Along each side of a carrier's deck runs a rail to which the load is tied.

- It is held at both ends in moulded feet, in round sockets 28.2 mm wide at the bottom and 20 mm deep. The socket bottoms are 612 mm apart, the mouths 572 mm. It is bonded in.
- Lashing clips made for 28 mm tube close round it anywhere between the feet.
- One cord can pull 500 N at any point, including the middle.
- It must not bend for good, and should give no more than a few millimetres.
- It stands outdoors in rain and mud, and hands and cords slide along it.
- We need 600 a year.

Clips and sockets fix the outside at 28 mm, so the wall and the alloy are what I choose. Stock 6063-T6 tube with a 2 mm wall has a section modulus of 992 mm³. With 500 N in the middle of the 572 mm between the feet, and no help from the sockets, the stress is 500 x 572 / 4 / 992 = 72 MPa, less than half of what the alloy stands. It gives about 2 mm.

The tube is sawn to 611 mm, which leaves 0.5 mm at each socket's bottom for glue and saw tolerance. There are no holes to weaken it or let water in. The bare alloy needs no paint against rain and mud.

The part in CadQuery (millimetres):

```python
"""Side rail."""

import cadquery as cq

RAIL_D = 28
RAIL_WALL, FOOT_SOCKET = 2, 20
FOOT_L = 76
SIDE_RAIL_L = 724
RAIL_LENGTH = SIDE_RAIL_L - 2 * (FOOT_L - FOOT_SOCKET) - 1

result = (
    cq.Workplane("YZ")
    .circle(RAIL_D / 2)
    .circle(RAIL_D / 2 - RAIL_WALL)
    .extrude(RAIL_LENGTH / 2, both=True)
)
```
